One side wall of a drone's battery box is 196 mm high and carries the door's hinges and half the box's weight; measured from the box's mid-height, it is screwed to rails with M3 threads at heights -90 and 92, x = -133, -12 and 109, and ends at x = 123 against the front panel. The hinge pin stands at x = -143, with 2.5 mm rivets 6.6 mm from it at heights ±35 and ±55, and the door must open past 140 degrees. Two leg brackets, each with a foot 46 wide and 42 high and four M4 screws on 34 x 28 mm, centre on x = ±65, height -47, and load it with 350 N each in a hard landing; the packs need cooling air, and 500 walls are needed a year.

Everything here lies in one plane, so the wall is a flat panel of 2 mm phenolic laminate, routed and drilled. At 500 a year that needs no mould.

Cooling air passes through upright slots, 6 x 51 mm, at a pitch of 27 mm. The upper row has nine. The lower row has only five, because the columns behind the bracket feet are left out: there the laminate must stay whole under the screws. Upright slots also leave unbroken strips from the brackets to both rails, which is the way the load runs.

The door edge stands back 2 mm from the hinge pin. The door, set back likewise, can then swing past 140 degrees before the two edges meet and stop it. Hinge rivets get 2.6 mm holes, rail screws 3.4 and bracket screws 4.5.

CAD program (CadQuery, mm):

```python
"""Hinge side. It lies flat, its outer face on z = 0; x is the brief's x, and y is the height from the box's mid-height, which lies 534 over the ground."""

import cadquery as cq

M3_CLEAR, M4_CLEAR = 3.4, 4.5
PLATE_T = 2
LEG_X = 65
BRACKET_Z = 505
BRACKET_FOOT, BRACKET_FOOT_Z, BRACKET_BOLT = (46, 4, 42), -18, (17, 14)  # the screws go in from outside, on both sides of the strut
BOX_REAR, BOX_FRONT, BOX_W, BOX_LOW, BOX_TOP = -147, 125, 230, 436, 632
BOX_FLOOR_T, RAIL, PANEL_R = 4, 8, 2
BOX_MID_Z = (BOX_LOW + BOX_TOP) / 2
SLOT_COLUMNS, SLOT_PITCH, SLOT_W, SLOT_L, SLOT_Z = 9, 27, 6, 51, [569, 502]
RAIL_SIDE_X = [-133, -12, 109]
RAIL_Z = [BOX_LOW + BOX_FLOOR_T + RAIL / 2, BOX_TOP - PLATE_T - RAIL / 2]
HINGE_K = 3.7
HINGE_HOLE_X, HINGE_HOLE_Y, HINGE_RIVET_HOLE = 6.6, 10, 2.6
HINGE_Z = [489, 579]
HINGE_SETBACK = 2
DOOR_PIN = (BOX_REAR + PLATE_T + HINGE_K / 2, BOX_W / 2 - PLATE_T - HINGE_K / 2)


def square(half_side):
    return [(x, y) for x in (-half_side, half_side) for y in (-half_side, half_side)]


def bracket_holes():
    return [(x * BRACKET_BOLT[0], z * BRACKET_BOLT[1]) for x, z in square(1)]


RAIL_START = DOOR_PIN[0]
RAIL_END = BOX_FRONT - PLATE_T


def hinge_rivets(along):
    return [(along, z + dz - BOX_MID_Z) for z in HINGE_Z for dz in (-HINGE_HOLE_Y, HINGE_HOLE_Y)]


high = (BOX_TOP - BOX_LOW) / 2
columns = [(k - (SLOT_COLUMNS - 1) / 2) * SLOT_PITCH for k in range(SLOT_COLUMNS)]
slots = [(x, z - BOX_MID_Z) for x in columns for z in SLOT_Z if z == SLOT_Z[0] or abs(abs(x) - LEG_X) > BRACKET_FOOT[0] / 2 + 2]
rail_holes = [(x, z - BOX_MID_Z) for x in RAIL_SIDE_X for z in RAIL_Z]
foot_holes = [(leg + x, BRACKET_Z + BRACKET_FOOT_Z + z - BOX_MID_Z) for leg in (-LEG_X, LEG_X) for x, z in bracket_holes()]
x0 = RAIL_START + HINGE_SETBACK

panel = (
    cq.Workplane("XY", origin=(x0, 0, 0))
    .box(RAIL_END - x0, 2 * high, PLATE_T, centered=(False, True, False))
    .edges("|Z")
    .fillet(PANEL_R)
    .faces(">Z")
    .workplane(origin=(0, 0, 0))
    .pushPoints(slots)
    .slot2D(SLOT_L, SLOT_W, 90)
    .cutThruAll()
    .pushPoints(rail_holes)
    .hole(M3_CLEAR)
    .pushPoints(foot_holes)
    .hole(M4_CLEAR)
    .pushPoints(hinge_rivets(DOOR_PIN[0] + HINGE_HOLE_X))
    .hole(HINGE_RIVET_HOLE)
)

result = panel
```
